In a valve-type actuator a motor worm turns this wheel, which must drive a 30.95 mm steel sleeve up to a set torque and then slip. The worm has two right-hand starts, module 2, a pitch diameter of 27.4 mm and a lead angle of 8.4 degrees; its axis crosses the sleeve's at 42 mm. The ratio is 14:1, from 880 rpm. Two flat steel faces, 50 mm across, clamp the wheel from both sides, and it must slip at 24 N·m in the actuator that pans the monitor and at 16.5 N·m in the one that elevates it. A nut on disc springs, which go to 15 kN, is set to that torque on the bench, in grease. The faces stand 14 mm apart with the wheel between them, and everything runs in fluid grease. Each monitor has two such actuators, so 300 wheels are made a year.

Two starts at 14:1 mean 28 teeth. The wheel slides on a hardened worm and also on the clutch's steel faces, and phosphor bronze does both well in grease.

The 31 mm bore is plain, without a key, because the wheel must be able to turn on the sleeve. Both sides are faced flat as clutch surfaces. With friction of 0.08 at a mean radius of 20.6 mm, a clamping force of 7.3 kN gives 2 x 0.08 x 7,300 x 0.0206 = 24 N·m, at a pressure of some 6 MPa; 5 kN gives the 16.5 N·m. In grease the friction may be as low as 0.04; 24 N·m then takes 14.6 kN, which the springs can just give, and twice the pressure, which the bronze bears.

The rim is 62.5 mm across. Its throat round the worm is 9.2 mm wide, and the tooth gaps follow the worm over 12 of the 14 mm width, so the teeth touch along a line instead of a point. At slip the tooth force is 24 / 0.0283 = 850 N. The tooth roots, 51.6 mm across at the middle, stay outside the 50 mm clamped faces.

The ring is turned from cast bronze tube, throat included, and then hobbed on its bore.

The model, in FreeCAD:

```python
"""Drive wheel. z runs along the sleeve from the actuator's mounting face, so the wheel lies from z = 71 to 85."""

import math
import FreeCAD as App
import Part
from FreeCAD import Vector

Z = Vector(0, 0, 1)
EASE = 0.5  # lead-in chamfers


def polar(r, angle):
    return r * math.cos(math.radians(angle)), r * math.sin(math.radians(angle))


def wheel_d(g):
    return g.module * g.teeth / math.cos(math.radians(g.helix))


def worm_d(g):
    return 2 * g.centres - wheel_d(g)


def tooth_pitch(g):
    return round(math.pi * wheel_d(g) / g.teeth, 3)


def wheel_tip(g):
    return round(wheel_d(g) + 2 * g.module, 2)


def throat_r(g):
    """Radius of the hollow in a throated wheel's rim."""
    return g.centres - wheel_tip(g) / 2


def hob_at(g, z):
    """How much further out the hob cuts, z from the middle of a throated wheel, and the backlash that it leaves at that depth."""
    worm_r, hob_r = worm_d(g) / 2, worm_d(g) / 2 + 1.25 * g.module
    rise = hob_r - math.sqrt(hob_r ** 2 - z ** 2)
    return rise, g.backlash - 2 * (math.hypot(worm_r - rise, z) - worm_r) * math.tan(math.radians(20))


class DRIVE:  # in the actuators
    module = 2
    teeth = 28
    helix = 8.4
    centres = 42
    face = 14
    backlash = 0.2
    rim = 62.5
    hollow = 12


MOTOR_AXIS = Vector(DRIVE.centres, 0, 78)
DRIVE_Z0, DRIVE_Z1 = MOTOR_AXIS.z - DRIVE.face / 2, MOTOR_AXIS.z + DRIVE.face / 2
CLUTCH_SEAT = 31
DRIVE_WHEEL = [
    (DRIVE.rim / 2 - EASE, DRIVE_Z0),
    (DRIVE.rim / 2, DRIVE_Z0 + EASE),
    (DRIVE.rim / 2, DRIVE_Z1 - EASE),
    (DRIVE.rim / 2 - EASE, DRIVE_Z1),
    (CLUTCH_SEAT / 2 + EASE, DRIVE_Z1),
    (CLUTCH_SEAT / 2, DRIVE_Z1 - EASE),
    (CLUTCH_SEAT / 2, DRIVE_Z0 + EASE),
    (CLUTCH_SEAT / 2 + EASE, DRIVE_Z0),
]


def spin(section):
    """Revolves a section of (r, z) about z."""
    points = [Vector(r, 0, z) for r, z in section]
    return Part.Face(Part.makePolygon(points + points[:1])).revolve(Vector(0, 0, 0), Z, 360)


def spline(points):
    curve = Part.BSplineCurve()
    curve.interpolate(points)
    return curve.toShape()


def gap_outline(g, z):
    """The gap that the hob rolls out, z from the middle of a throated wheel; the slight twist that it gives the flanks is left out"""
    (rise, backlash), wheel_r, slope = hob_at(g, min(abs(z), g.hollow / 2)), wheel_d(g) / 2, math.tan(math.radians(20))
    root, crest = 1.25 * g.module - rise, wheel_r - g.rim / 2
    flank = []  # radius and angle, from the root up
    for depth in (root + (crest - root) * k / 4 for k in range(5)):
        touch, half = depth / slope, tooth_pitch(g) / 4 + backlash / 2 - (depth + rise) * slope
        flank.append((math.hypot(wheel_r - depth, touch), math.atan2(touch, wheel_r - depth) - (touch - half) / wheel_r))
    turn = z * math.tan(math.radians(g.helix)) / wheel_r
    left, right = ([Vector(*polar(r, math.degrees(turn + side * angle)), z)
                    for r, angle in [(wheel_r - root, flank[0][1])] + flank] for side in (-1, 1))
    return Part.Wire([spline(left[1:]), Part.makeLine(left[-1], right[-1]), spline(right[:0:-1])]
                     + Part.makePolygon([right[1], right[0], left[0], left[1]]).Edges)


def loft(outlines):
    return Part.makeLoft(outlines, True, False, False, 8)


def throated_teeth(wheel, g, middle):
    """Hollows a wheel's rim round its worm and cuts the right-handed gaps, which run out straight beyond the hollow; a tooth stays on +x."""
    hollow = loft([gap_outline(g, k * g.hollow / 4) for k in range(-2, 3)])
    ends = [loft([gap_outline(g, side * width / 2) for width in (g.hollow, g.face + 1)]) for side in (-1, 1)]
    gap = hollow.fuse(ends)
    gap.translate(Vector(0, 0, middle))

    wheel = wheel.cut(Part.makeTorus(g.centres, throat_r(g), Vector(0, 0, middle), Z))
    # the seams of the round faces go into a gap
    wheel.rotate(Vector(0, 0, 0), Z, 180 / g.teeth)
    for k in range(g.teeth):
        wheel = wheel.cut(gap.rotated(Vector(0, 0, 0), Z, (180 + 360 * k) / g.teeth))
    return wheel


wheel = throated_teeth(spin(DRIVE_WHEEL), DRIVE, MOTOR_AXIS.z)

result = wheel
Part.show(result)
```
